Background: a small toggle latch holds a cabinet door against its rubber seal. This piece ties the latch's handle to its fixed base, out of sight inside the handle.

What it must do:
- Turn on two parallel 3 mm steel pins, 13.65 apart. One is fixed in the base, the other in the handle.
- Fit a slot 9.2 wide in the handle.
- With the latch shut, clear the base's floor, 3.5 below the handle pin's axis, and the slot's roof, 4 above the base pin's axis.
- Carry about 100 N of compression from pin to pin.
- Swing through about 100 degrees each time the door is used, without oil from the user.
- 300 pieces a year.

The load is small for metal, so room decides the shape. Round ends of 3.2 mm radius leave 0.3 mm above the floor and 0.8 mm under the roof, and they stay clear as the link swings. The outline is a plain slot shape, 20 x 6.4 mm.

It is 9 mm thick, which leaves 0.2 mm of side play in the handle's slot and spreads the load along the pins. The pins push on the inner sides of their holes, so the full section between them carries the load: 6.4 x 9 = 58 mm², or about 1.7 MPa. Under each pin the pressure is 100 / (3 x 9), or about 3.7 MPa.

Both holes are 3.07 mm, because the pins are fixed in the neighbours and the link does the turning. Free-cutting brass runs well on steel pins and mills quickly. It is chromed.

CAD program (build123d, mm):

```python
"""Latch link."""

from math import dist
from build123d import *

RUN_HOLE = 3.07
LEVER_PIN, LINK_PIN = (-43, 8.5), (-31, 15)  # the handle's and the base's pin in the shut latch; the link is drawn about its own middle, along x
LINK_L = dist(LEVER_PIN, LINK_PIN)
TONGUE_W = 9
LINK_R = 3.2


def link_profile():
    with BuildSketch() as s:
        SlotCenterToCenter(LINK_L, 2 * LINK_R)
    return s.sketch


with BuildPart() as p:
    extrude(link_profile(), TONGUE_W / 2, both=True)
    with GridLocations(LINK_L, 0, 2, 1):
        Hole(RUN_HOLE / 2)

result = p.part
```
